Design the moving part of a single-acting hydraulic ram that lifts a pallet truck's frame by 100 mm. Heights count from the barrel's floor, with the ram lowered.

- Barrel bore 40. The gland's lower face, at 129, ends the stroke. The gland guides a 36 mm rod and ends at 149.
- Seal: U-cup 40 × 30 × 8. Below it sits a bronze guide ring, 22 bore and 7.5 high, kept by a 22 mm circlip.
- Top: a spherical thrust seat, 12 × 35 × 13, stands from 176 to 189 under a 20 mm head plate. The plate has a 14 mm hole and may shift 1 mm sideways. A washer with an M6 screw must keep the ram from falling out.
- The oil hose rides with the frame and must not flex. Its R1/4 fitting faces rearward at 164.

Load 12.7 kN; relief pressure 16 MPa. 40 a year.

Since the hose moves with the frame, the oil has to enter through the rod. I drill a 14 mm bore up from the bottom and meet it with the side port at 164 mm, which stays above the gland when the ram is down.

Piston and rod are one turned piece of C45, so no joint between them can leak or loosen. The rod is ground under size and hard chromed 20 µm where it runs in the gland. The piston's upper face stands at 29 mm and meets the gland after exactly 100 mm.

The thrust seat rests on the rod's full shoulder. Above it a 12 mm neck stands loose in the 14 mm hole and carries no load. It ends 1.2 mm above the plate, so the washer never clamps it.

At the port about 705 mm² remain. At relief pressure, 20 kN gives 28 MPa on average. The port weakens one side only, so the load runs 2.6 mm off the section's centre, and bending adds 19 MPa at the port's edge. That makes 47 MPa, and C45 yields above 300.

The model, in build123d:

```python
"""Ram piston. Piston and rod in one. Oil enters by the port at the top and runs down the bore, so that the hose never flexes.
The neck stands loose in the head plate: the rod only pushes, and two columns beside the ram alone guide the frame.
Here z counts from the ground under the truck: the barrel's floor is at z = 226, so take 226 off for the brief's heights. Rearward is -X."""

import math
from build123d import *

X = Vector(1, 0, 0)
Z = Vector(0, 0, 1)
PITCH = {3: 0.5, 4: 0.7, 5: 0.8, 6: 1, 8: 1.25, 10: 1.5, 12: 1.75, 20: 2.5}
PLAY = 0.04  # running fits, taken off the shaft
LEAD_IN, FINE_LEAD_IN = 0.5, 0.3


def stepped(start, *runs):
    """The steps (diameter, from, to) of a turned piece, from runs (diameter, to)."""
    return [(d, begin, end) for (d, end), begin in zip(runs, [start, *[end for _, end in runs]])]


STROKE = 100
HEAD_Z = 415
HEAD_T = 20
CIRCLIP_SHAFT = 22
CIRCLIP_GROOVE = 21
CIRCLIP_W = 1.3
RAM_D = 40
RAM_ROD_D = 36
BARREL_Z = (216, 363)
BARREL_MOUTH = (43, 8)
MOUTH_Z = BARREL_Z[1] - BARREL_MOUTH[1]
PISTON_Z = 230, MOUTH_Z - STROKE  # it meets the gland at the end of the stroke
PISTON_RING_Z, SEAL_SEAT = 233.5, (30, 241, 249.5)
CHROME = 0.02
RAM_SEAT = (12, 35, 13)
RAM_END_ROOM = 1.2  # under the piston's washer: more than the head plate's stock thickness scatters
OIL_WAY_D = 14
OIL_WAY_TOP = 397
PORT_Z = 390
PORT_D = 13.16


def rounded_edges(corners, closed=True):
    """Lines and arcs through corners (x, y) or (x, y, radius)."""
    runs = []
    for k, corner in enumerate(corners):
        here = Vector(*corner[:2])
        if len(corner) < 3 or not corner[2]:
            runs.append((here, None, here))
            continue
        back = (Vector(*corners[k - 1][:2]) - here).normalized()
        on = (Vector(*corners[(k + 1) % len(corners)][:2]) - here).normalized()
        half = math.acos(back.dot(on)) / 2
        leg = corner[2] / math.tan(half)
        runs.append((here + back * leg, here + (back + on).normalized() * (corner[2] / math.sin(half) - corner[2]), here + on * leg))
    edges = []
    for k, (start, middle, end) in enumerate(runs):
        if middle is not None:
            edges.append(Edge.make_three_point_arc(start, middle, end))
        if (closed or k + 1 < len(runs)) and (runs[(k + 1) % len(runs)][0] - end).length > 1e-6:
            edges.append(Edge.make_line(end, runs[(k + 1) % len(runs)][0]))
    return edges


def outline(*corners):
    """A flat face inside these corners."""
    return Face(Wire(rounded_edges(corners)))


def contour(steps, inside=False, lead_in=LEAD_IN):
    """(radius, z) along the steps of a turned piece, with a chamfer on every edge that can be seen from an end. A cone bridges a gap between two steps."""
    way, points = -1 if inside else 1, []
    for k, (d, start, end) in enumerate(steps):
        proud = lambda others: min([lead_in, *[way * (d - other[0]) / 4 for other in others]])
        cone_follows = k + 1 < len(steps) and steps[k + 1][1] > end
        first, last = proud(steps[:k]), 0 if cone_follows else proud(steps[k + 1:])
        points += [(d / 2 - way * first, start), (d / 2, start + first)] if first > 0.1 else [(d / 2, start)]
        points += [(d / 2, end - last), (d / 2 - way * last, end)] if last > 0.1 else [(d / 2, end)]
    return points


def half_section(outside, inside=(), lead_in=LEAD_IN):
    """Half the section of a turned piece about z. A bore that stops short of an end is blind."""
    start, end = outside[0][1], outside[-1][2]
    bore = contour(inside, True, lead_in) if inside else [(0, start), (0, end)]
    if inside and inside[0][1] > start:
        bore = [(0, start), (0, inside[0][1]), (inside[0][0] / 2, inside[0][1]), *bore[2 if lead_in else 1:]]
    if inside and inside[-1][2] < end:
        bore = [*bore[:-2 if lead_in else -1], (inside[-1][0] / 2, inside[-1][2]), (0, inside[-1][2]), (0, end)]
    return Plane.XZ * outline(*contour(outside, False, lead_in), *reversed(bore))


def rounds(points, way, d, length, mode=Mode.ADD):
    """Cylinders that run from the points along way."""
    with Locations(*[Plane(tuple(p), z_dir=way) for p in points]):
        Cylinder(d / 2, length, align=(Align.CENTER, Align.CENTER, Align.MIN), mode=mode)


def holes(points, way, d, depth):
    rounds(points, way, d, depth, Mode.SUBTRACT)


def tapped(points, way, d, depth):
    """Blind threads, drilled three pitches deeper."""
    holes(points, way, d, depth)
    holes(points, way, d - PITCH[d], depth + 3 * PITCH[d])


PISTON_CLIP_Z = PISTON_RING_Z - CIRCLIP_W
RAM_SEAT_Z, RAM_NECK_TOP = HEAD_Z - RAM_SEAT[2], HEAD_Z + HEAD_T + RAM_END_ROOM
RAM_ROD = (RAM_ROD_D - PLAY - 2 * CHROME, PISTON_Z[1], RAM_SEAT_Z)  # as ground, before plating
PISTON_OUT = stepped(PISTON_Z[0], (CIRCLIP_SHAFT - PLAY, PISTON_CLIP_Z), (CIRCLIP_GROOVE, PISTON_RING_Z), (CIRCLIP_SHAFT - PLAY, SEAL_SEAT[1]), SEAL_SEAT[::2], (RAM_D - 0.2, PISTON_Z[1]),
                     RAM_ROD[::2], (RAM_SEAT[0] - PLAY, RAM_NECK_TOP))

with BuildPart() as piston:
    revolve(half_section(PISTON_OUT, lead_in=FINE_LEAD_IN), Axis.Z)
    holes([(0, 0, PISTON_Z[0])], Z, OIL_WAY_D, OIL_WAY_TOP - PISTON_Z[0])
    holes([(-RAM_ROD_D / 2, 0, PORT_Z)], X, PORT_D, RAM_ROD_D / 2)
    tapped([(0, 0, RAM_NECK_TOP)], -Z, 6, 12)

result = piston.part
```
